This is the visible front half of a small 1950s-style table radio, and it carries nearly everything inside; 50,000 are needed a year. Measured in mm with x from the case's middle, z from the table and depth from the front face, it holds a 76 mm loudspeaker centred at (-42, 55) with three clamps 44 from that centre at 45, 165 and 285 degrees from x, and a circuit board whose front lies at depth 12, screwed at (27, 20.5), (56, 20.5), (77, 40), (6, 89) and (74, 89). Three 6 mm shafts come through at z 25.5, x 12.5, 41.5 and 70.5, for knobs 19.4 across, and a half-round dial glass 72 wide sits about (41.5, 59). Behind the glass's mask an index needle 1.2 mm thick lies within the face, on a foot 8 wide and 4 high centred at (41.5, 62.5). The rear shell meets it at depth 35, across a 0.4 mm reveal, with a 1 mm lip that reaches in to depth 32.9 and four screws at (-80, 93), (85, 82), (60, 12.5) and (-62, 15.5), whose wells end at depth 16. It must be glossy, and is used in dry rooms.

A glossy, curved face with many fixings at this volume means injection-moulded ABS from a polished mould. The wall is 2.2 mm with 1.5 degrees of draft.

Five rounded bars, 7.6 mm wide at 12.3 mm pitch, cross an oval sound opening and leave 4.6 mm slots. They are cored from behind to limit sink. A ring seat of 76.6 mm centres the loudspeaker.

Bosses rise to depth 12 for board and clamps and to 16 for the case screws. Thick roots would mark the gloss, so the face is thinned to 1.6 mm in and round each one. Ribs tie the case-screw bosses to the wall.

A raised bezel frames the dial glass, and each knob sits in a 20.6 mm recess with 0.6 mm round it. Three trim ribs run from the bezel round the right corner. Their ends on the side need the mould's only slide. The rim is rebated for the rear shell's lip with 0.15 mm of play.

The part in CadQuery (millimetres):

```python
"""Front shell."""

from math import acos, atan2, cos, degrees, dist, radians, sin, sqrt, tan
import cadquery as cq

WALL, DRAFT = 2.2, 1.5
BOTTOM, TOP = 1.5, 108.5
CROWN_X, CROWN_ARC, CROWN_R = -50, 54, {-1: (900,), 1: (850, 1000, 1150)}  # arcs to the left and right of the highest point
RAKE_AT, RAKE_R = (5, 80), 106  # arc of the left end
RIGHT_X, RIGHT_LEAN = 95, 5
CORNER_R = {(-65, 0): 27, (95, 0): 23, (100, 100): 25, (-100, 110): 25}
SEAM, REVEAL, FRONT_R = 35, 0.4, 14
LIP, LIP_H, LIP_PLAY = 1, 2.5, 0.15
CASE_SCREWS = {(-80, 93): 120, (85, 82): 45, (60, 12.5): -90, (-62, 15.5): -120}  # place: way of its rib
CASE_BOSS = 16
BOSS_D = 5.8
PILOT_D = 2.3
RIB_T = 1.2
SKIN, MOAT_W = 1.6, 1.1  # the face is thinned in and round each boss, so that it doesn't sink
OVAL_AT, OVAL_W, OVAL_H = (-43, 55), 53, 68
BAR_LENGTHS, BAR_PITCH, BAR_R, BAR_SUNK, BAR_TIP = (51, 65, 74, 79, 84), 12.3, 3.8, 0.5, 8
BAR_CORE_R = 2.6
TRIM_Z, TRIM_PITCH, TRIM_W, TRIM_FRONT, TRIM_SIDE = 65.5, 10.3, 4.6, 2.3, 3.1
TRIM_R, TRIM_FADE_R, TRIM_FADE = 13.5, 55, 21
TRIM_CORE_W, TRIM_CORE_R = 1.2, 8
DIAL_X, DIAL_Z = 41.5, 59
DIAL_AT = (DIAL_X, DIAL_Z)
MASK_R = 36
MASK_DROP = 9
MASK_BASE = -5.5
BEZEL_W, BEZEL_H = 3.4, 2.7
WINDOW_R, WINDOW_SILL, WINDOW_SILL_W, WINDOW_SHOULDER = 23, 6, 27, 16
NEEDLE_FOOT = (8, 4)
VESTIGE, NEEDLE_GATE = 0.5, 2  # room for the stub of the needle's gate: a pocket under the needle's foot
TICK_DEEP = 0.3
KNOB_Z, KNOB_PITCH = 25.5, 29
BAND_AT, VOLUME_AT, TUNING_AT = KNOBS_AT = [(DIAL_X + k * KNOB_PITCH, KNOB_Z) for k in (-1, 0, 1)]
RECESS_D = 20.6
RECESS_DEEP = 1.5
VOLUME_SET = -120
BAND_MARKS, VOLUME_MARKS, MARK_D = (13.2, 9), (12.3, -VOLUME_SET), 0.9  # radius and angle of the dots that the knobs are read by
VOLUME_ARC, ARC_W = 226, 0.6
SHAFT_HOLE = 7
BOARD_FRONT = 12
BOARD_SCREWS = [(27, 20.5), (56, 20.5), (77, 40), (6, 89), (74, 89)]
SPEAKER_AT = (-42, 55)
SPEAKER_D = 76
CLOTH_T = 0.5
SEAT_PLAY = 0.3
SEAL_T, SEAL_SQUEEZE = 3, 0.9  # a foam ring, which keeps the rim pressed on its clamps
SPEAKER_FRONT = WALL + CLOTH_T + SEAL_T - SEAL_SQUEEZE
CLAMP_R = 44
CLAMP_WAYS = (45, 165, 285)


def at(depth):
    """The plane at that depth, facing the front."""
    return cq.Workplane("XZ", origin=(0, depth, 0))


def on(place, depth):
    """A workplane at that place and depth, with z toward the front."""
    return cq.Workplane("XZ", origin=(place[0], depth, place[1]))


def polar(centre, r, angle):
    return centre[0] + r * cos(radians(angle)), centre[1] + r * sin(radians(angle))


def heading(start, end):
    """Angle of the way from start to end, from 0 to 360."""
    return degrees(atan2(end[1] - start[1], end[0] - start[0])) % 360


def slope(angle):
    return tan(radians(angle))


def peg(place, depth, d, length, draft=0.6, way=-1):
    """A drafted boss or core pin toward the front (way -1) or the back (1), d across at that depth and wider beyond."""
    return cq.Solid.makeCone(
        d / 2,
        d / 2 + length * slope(draft),
        length,
        cq.Vector(place[0], depth, place[1]),
        cq.Vector(0, way, 0),
    )


CLAMPS_AT = [polar(SPEAKER_AT, CLAMP_R, a) for a in CLAMP_WAYS]
BOSSES = {BOARD_FRONT: BOARD_SCREWS + CLAMPS_AT, CASE_BOSS: list(CASE_SCREWS)}  # by the depth of their tops
TRIMS_Z = [TRIM_Z + k * TRIM_PITCH for k in (-1, 0, 1)]


def right_end(z):
    return RIGHT_X + (z - BOTTOM) * slope(RIGHT_LEAN)


def case_outline(frame, inset=0):
    # arcs of the crown: centre, radius, first and last angle
    crown = {}
    for side, radii in CROWN_R.items():
        point, angle = (CROWN_X, TOP), 90
        crown[side] = []
        for r in radii:
            centre = polar(point, -r, angle)
            end = angle - side * degrees(CROWN_ARC / r)
            crown[side].append((centre, r, angle, end))
            point, angle = polar(centre, r, end), end
    left_at, left_r = crown[-1][0][:2]
    right_at, right_r, right_start = crown[1][-1][:3]

    # centres of the rounded corners
    r_bl, r_br, r_tr, r_tl = CORNER_R.values()
    z = BOTTOM + r_bl
    bottom_left = (RAKE_AT[0] - sqrt((RAKE_R - r_bl) ** 2 - (z - RAKE_AT[1]) ** 2), z)
    z = BOTTOM + r_br
    bottom_right = (right_end(z) - r_br / cos(radians(RIGHT_LEAN)), z)
    reach = (right_end(right_at[1]) - right_at[0]) * cos(radians(RIGHT_LEAN)) - r_tr
    right_angle = degrees(acos(reach / (right_r - r_tr))) - RIGHT_LEAN
    top_right = polar(right_at, right_r - r_tr, right_angle)
    a, b, c = RAKE_R - r_tl, left_r - r_tl, dist(left_at, RAKE_AT)
    left_angle = heading(left_at, RAKE_AT) + degrees(acos((b**2 + c**2 - a**2) / (2 * b * c)))
    top_left = polar(left_at, b, left_angle)

    rake_start, rake_end = heading(RAKE_AT, top_left), heading(RAKE_AT, bottom_left)
    arcs = [
        (left_at, left_r, 90, left_angle),
        (top_left, r_tl, left_angle, rake_start),
        (RAKE_AT, RAKE_R, rake_start, rake_end),
        (bottom_left, r_bl, rake_end, 270),
        (bottom_right, r_br, 270, 360 - RIGHT_LEAN),
        (top_right, r_tr, -RIGHT_LEAN, right_angle),
        (right_at, right_r, right_angle, right_start),
    ]
    arcs += [(centre, r, end, start) for centre, r, start, end in reversed(crown[1][:-1])]

    outline = frame.moveTo(CROWN_X, TOP - inset)
    for centre, r, start, end in arcs:
        if centre in (bottom_right, top_right):  # the straight bottom and right end
            outline = outline.lineTo(*polar(centre, r - inset, start))
        outline = outline.threePointArc(
            polar(centre, r - inset, (start + end) / 2), polar(centre, r - inset, end)
        )
    return outline.close()


def case_half(inset=0):
    """Solid half of the case from its rim to its face, drafted, with a rounded edge."""
    depth = SEAM - inset
    rim = case_outline(at(SEAM), inset)
    return (
        case_outline(rim.workplane(offset=depth), inset + depth * slope(DRAFT))
        .loft()
        .faces("<Y")
        .edges()
        .fillet(FRONT_R - inset)
    )


def bar(frame, length, r, tip):
    """A round bar along x with long-nosed ends."""
    return (
        frame.moveTo(length / 2, 0)
        .ellipseArc(tip, r, 0, 90)
        .hLineTo(tip - length / 2)
        .ellipseArc(tip, r, 90, 180)
        .close()
        .revolve(360, (0, 0, 0), (1, 0, 0))
    )


def bars():
    return [((OVAL_AT[0], OVAL_AT[1] + (k - 2) * BAR_PITCH), length) for k, length in enumerate(BAR_LENGTHS)]


def rib_start(z):
    return DIAL_X + sqrt(MASK_R**2 - (z - DIAL_Z + MASK_DROP) ** 2) - 3


def trim_rib(z):
    """A rib from the bezel round the right corner, which sinks into the side before the seam."""
    start = rib_start(z)
    side = right_end(z) - (SEAM - TRIM_R) * slope(DRAFT) + TRIM_SIDE - TRIM_FRONT
    fade = radians(TRIM_FADE)
    path = (
        cq.Workplane("XY", origin=(0, 0, z))
        .moveTo(start, 0)
        .lineTo(side - TRIM_R, 0)
        .tangentArcPoint((TRIM_R, TRIM_R))
        .tangentArcPoint((TRIM_FADE_R * (cos(fade) - 1), TRIM_FADE_R * sin(fade)))
        .wire()
    )
    return (
        cq.Workplane(cq.Plane((start, 0, z), (0, 0, 1), (1, 0, 0)))
        .moveTo(-0.36 * TRIM_W, TRIM_FRONT - 1.2)
        .threePointArc((0, TRIM_FRONT), (0.36 * TRIM_W, TRIM_FRONT - 1.2))
        .lineTo(0.6 * TRIM_W, -2)
        .lineTo(-0.6 * TRIM_W, -2)
        .close()
        .sweep(path)
    )


def trim_core(z):
    """The groove behind that rib, as far round the corner as the core draws."""
    start, end = rib_start(z) + 8, right_end(z) - SEAM * slope(DRAFT) - WALL
    height = FRONT_R - 0.3
    grow = 2 * height * slope(0.5)
    return (
        on(((start + end) / 2, z), FRONT_R)
        .rect(end - start + grow, TRIM_CORE_W + grow)
        .workplane(offset=height)
        .rect(end - start, TRIM_CORE_W)
        .loft()
        .faces("<Y")
        .edges(">X")
        .fillet(TRIM_CORE_R)
    )


def half_round(frame, grow=0):
    """Outline of mask, lens and bezel about the dial's axis."""
    r, base = MASK_R + grow, MASK_BASE - grow
    x = sqrt(r**2 - (base + MASK_DROP) ** 2)
    return frame.moveTo(-x, base).lineTo(x, base).threePointArc((0, r - MASK_DROP), (-x, base)).close()


def fan_window(frame, grow=0):
    """Outline of the window with corners of 0.5, grown all round."""
    shoulder = sqrt(WINDOW_R**2 - WINDOW_SHOULDER**2)
    return (
        frame.moveTo(shoulder, WINDOW_SHOULDER)
        .threePointArc((0, WINDOW_R), (-shoulder, WINDOW_SHOULDER))
        .lineTo(-WINDOW_SILL_W / 2, WINDOW_SILL)
        .lineTo(WINDOW_SILL_W / 2, WINDOW_SILL)
        .close()
        .offset2D(-0.5)
        .offset2D(0.5 + grow)
    )


def boss_ribs(start):
    """Ribs from the case screws' bosses out into the wall, thinnest at start."""
    length, width = 16, RIB_T - 0.2
    grow = 2 * start * slope(0.5)
    return [
        on(place, start)
        .transformed(rotate=(0, 0, angle))
        .center(length / 2, 0)
        .rect(length, width)
        .workplane(offset=start)
        .rect(length + grow, width + grow)
        .loft()
        for place, angle in CASE_SCREWS.items()
    ]


def front_room():
    """The hollow of the front shell, less all that stands in it."""
    skin = case_half(SKIN)
    room = case_half(WALL)
    for place, length in bars():
        room = room.union(bar(on(place, WALL + 0.1), length - 5, BAR_CORE_R, BAR_TIP - 3))

    # ring seat of the loudspeaker
    seat = SPEAKER_FRONT + 2.3
    ring = peg(SPEAKER_AT, seat, SPEAKER_D + 2 * 1.7, SPEAKER_FRONT + 4, 0.6).cut(
        peg(SPEAKER_AT, seat, SPEAKER_D + 2 * SEAT_PLAY, SPEAKER_FRONT + 4, -0.6)
    )
    room = room.cut(cq.Workplane(obj=ring))

    for place in KNOBS_AT:
        room = room.cut(peg(place, RECESS_DEEP + WALL, RECESS_D + 3, WALL, 10))
    for z in TRIMS_Z:
        room = room.union(trim_core(z))

    # a moat round each boss
    moats = [
        peg(place, 0, BOSS_D + 2 * MOAT_W, BOARD_FRONT, 1, way=1) for places in BOSSES.values() for place in places
    ]
    room = room.union(skin.intersect(cq.Compound.makeCompound(moats)))
    bosses = [peg(place, top, BOSS_D, top, 0.5) for top, places in BOSSES.items() for place in places]
    room = room.cut(cq.Compound.makeCompound(bosses))
    for rib in boss_ribs(CASE_BOSS - 1):
        room = room.cut(rib)

    # pilot holes, as deep as the moats
    pilots = [
        peg(place, 0, PILOT_D - top * slope(0.5), top, 0.5, way=1) for top, places in BOSSES.items() for place in places
    ]
    return room.union(skin.intersect(cq.Compound.makeCompound(pilots)))


bezel = (
    half_round(cq.Workplane("XY", origin=(0, 0, -0.5)), BEZEL_W + 0.2)
    .extrude(BEZEL_H + 0.5, taper=20)
    .faces(">Z")
    .edges()
    .fillet(0.7)
    .rotate((0, 0, 0), (1, 0, 0), 90)
    .translate((DIAL_X, 0, DIAL_Z))
)

shell = case_half()
for place, length in bars():
    shell = shell.union(bar(on(place, BAR_SUNK), length, BAR_R, BAR_TIP))
for z in TRIMS_Z:
    shell = shell.union(trim_rib(z))
shell = shell.union(bezel).cut(front_room())

# rebate for the rear shell's lip
shell = shell.cut(case_outline(at(SEAM), WALL - LIP - LIP_PLAY).extrude(LIP_H - REVEAL))

# sound slots between the bars
slots = (
    on(OVAL_AT, WALL)
    .ellipse(OVAL_W / 2, OVAL_H / 2)
    .extrude(WALL)
    .cut(
        on(OVAL_AT, WALL)
        .rarray(1, BAR_PITCH, 1, len(BAR_LENGTHS))
        .rect(2 * OVAL_W, 2 * BAR_R + 0.1)
        .extrude(WALL)
    )
)
shell = shell.cut(slots)

# seat of mask and lens
shell = shell.cut(half_round(on(DIAL_AT, 0), 0.25).extrude(BEZEL_H + 1).edges("|Y").fillet(1 + 0.25))

# opening behind the window, with a notch for the needle's foot
foot_at = (DIAL_X, DIAL_Z + WINDOW_SILL - NEEDLE_FOOT[1] / 2 - 0.5)
shell = (
    shell.cut(fan_window(on(DIAL_AT, WALL), 1.2).extrude(WALL))
    .cut(on(foot_at, WALL).rect(NEEDLE_FOOT[0] + 0.3, NEEDLE_FOOT[1] + 0.3).extrude(WALL))
    .cut(on(foot_at, WALL).rect(NEEDLE_GATE + 2 * VESTIGE, NEEDLE_FOOT[1] + 0.3 + 2 * VESTIGE).extrude(WALL))
)

for place in KNOBS_AT:
    shell = shell.cut(peg(place, RECESS_DEEP, RECESS_D, 2, 2))
    shell = shell.cut(on(place, RECESS_DEEP).circle(SHAFT_HOLE / 2).extrude(-WALL))

# marks of band and volume
marks = [
    polar(place, r, 90 + side * angle)
    for place, (r, angle) in ((BAND_AT, BAND_MARKS), (VOLUME_AT, VOLUME_MARKS))
    for side in (-1, 1)
]
shell = shell.cut(at(0).pushPoints(marks).circle(MARK_D / 2).extrude(-TICK_DEEP))

arc_r = VOLUME_MARKS[0]
inner, outer = arc_r - ARC_W / 2, arc_r + ARC_W / 2
first, last = 90 - VOLUME_ARC / 2, 90 + VOLUME_ARC / 2
volume_arc = (
    at(0)
    .moveTo(*polar(VOLUME_AT, outer, first))
    .threePointArc(polar(VOLUME_AT, outer, 90), polar(VOLUME_AT, outer, last))
    .threePointArc(polar(polar(VOLUME_AT, arc_r, last), ARC_W / 2, last + 90), polar(VOLUME_AT, inner, last))
    .threePointArc(polar(VOLUME_AT, inner, 90), polar(VOLUME_AT, inner, first))
    .threePointArc(polar(polar(VOLUME_AT, arc_r, first), ARC_W / 2, first - 90), polar(VOLUME_AT, outer, first))
    .close()
    .extrude(-TICK_DEEP)
)
shell = shell.cut(volume_arc)

result = shell
```
